Background: the arms that raise a pipe crawler's camera swing on fixed steel pins. This part is the bearing between arm and pin.

1. The pin is stainless, 7.98 mm across.
2. The arm is aluminium, 7 mm thick, with a 10 mm hole.
3. From the arm's inner face, the body behind it is 2.5 mm away, and the pin's head is 7.2 mm away on the other side. The arm must not rub on the body.
4. Load is about 100 N, and 1.1 kN for a moment when a lamp is driven against an obstacle. The arm swings 65 degrees, slowly, a few times an hour.
5. It stands in sewage, and nobody greases it.
6. 1,200 a year; replaced in the workshop.

With no grease and standing water, a plastic bush suits this slow joint better than metal on metal. Acetal takes up little water and turns cleanly from rod. The highest pressure is 1,100 / (8 x 6.8) = 20 MPa, which it bears for a moment.

The sleeve is 10.05 mm outside, a light press in the 10 mm hole. Its bore is turned to 8.1 mm. Pressing closes it by about 0.05 mm, which leaves 0.07 mm on the pin.

A 14 mm flange, 2.35 mm thick, fills the gap to the body with 0.15 mm of play and keeps the arm off it. The sleeve stops 0.2 mm short of the arm's outer face, so it can't stand proud under the pin's head.

CAD program (build123d, mm):

```python
"""Link bush."""

import math
from build123d import *

HOUSING_X = 48.5
LINK_T = 7
LINK_X = 51
PIN_D = 8


def chamfered(points):
    """Corner points; a third figure breaks that corner by so much."""
    out = []
    for k, (u, v, *size) in enumerate(points):
        for other in (points[k - 1], points[(k + 1) % len(points)]) if size else ():
            share = size[0] / math.dist((u, v), other[:2])
            out.append((u + (other[0] - u) * share, v + (other[1] - v) * share))
        out += [] if size else [(u, v)]
    return out


def polygon(plane, *points):
    return plane * Face(Wire.make_polygon(chamfered(points)))


def half_section(*points):
    """Half the section of a round piece, from (diameter, z) or (diameter, z, chamfer)."""
    return polygon(Plane.XZ, *[(d / 2, *rest) for d, *rest in points])


flange, bore = HOUSING_X - LINK_X + 0.15, PIN_D + 0.1  # pressing closes the bore by 0.05
with BuildPart() as bush:
    revolve(half_section((bore, flange, 0.3), (14, flange), (14, 0), (PIN_D + 2.05, 0), (PIN_D + 2.05, LINK_T - 0.2, 0.3), (bore, LINK_T - 0.2, 0.3)), Axis.Z)

result = bush.part
```
